A floor jack is pumped with a loose bar, which the user also uses to open and close the release screw. Pumping takes up to 190 N·m at the socket's fulcrum, friction included, and the hand may give no more than 400 N.

The socket takes a 20 mm round bar in a 21 mm bore and covers its first 59 mm. The bar's inner end then sits 10 mm outward from the fulcrum. A moulded grip for a 20 mm bar is pushed over the last 100 mm, and the hand acts at its middle. The carton is 620 mm long inside.

The release screw is a 10.9 mm round stub with a 4 mm cross pin, 20 mm long, 5 mm below its top. The same bar must turn it. It will lie about in wet boots. 20,000 a year.

At 400 N the hand must be at least 190 / 400 = 0.475 m from the fulcrum. With the bar's end 10 mm out and the hand 50 mm from its tip, that makes 515 mm. I choose 550 mm, which brings the hand force down to about 370 N and still fits the carton with the grip on.

A tube saves weight and also fits over the release screw. At the socket's mouth, 400 N x 441 mm bends it with 176 N·m. A wall of 3.5 mm has a section modulus of 645 mm³ and sees 273 MPa, which C45 stands. A 2 mm wall would see about 380 MPa, too near its yield.

The 13 mm bore passes over the 10.9 mm stub. A slot across the end, 4.5 mm wide and 8 mm deep, takes the cross pin. The tube is sawn to length, slotted with a saw blade and powder coated.

The model, in OpenSCAD:

```openscad
// Lever.

$fn = 96;

LEVER_D = 20;
LEVER_T = 3.5;
LEVER_L = 550;
LEVER_SLOT = [4.5, 8];

module lever() {
    difference() {
        linear_extrude(LEVER_L)
            difference() {
                circle(d = LEVER_D);
                circle(d = LEVER_D - 2 * LEVER_T);
            }
        // takes the release screw's cross pin
        cube([LEVER_D + 2, LEVER_SLOT[0], 2 * LEVER_SLOT[1]], center = true);
    }
}

lever();
```
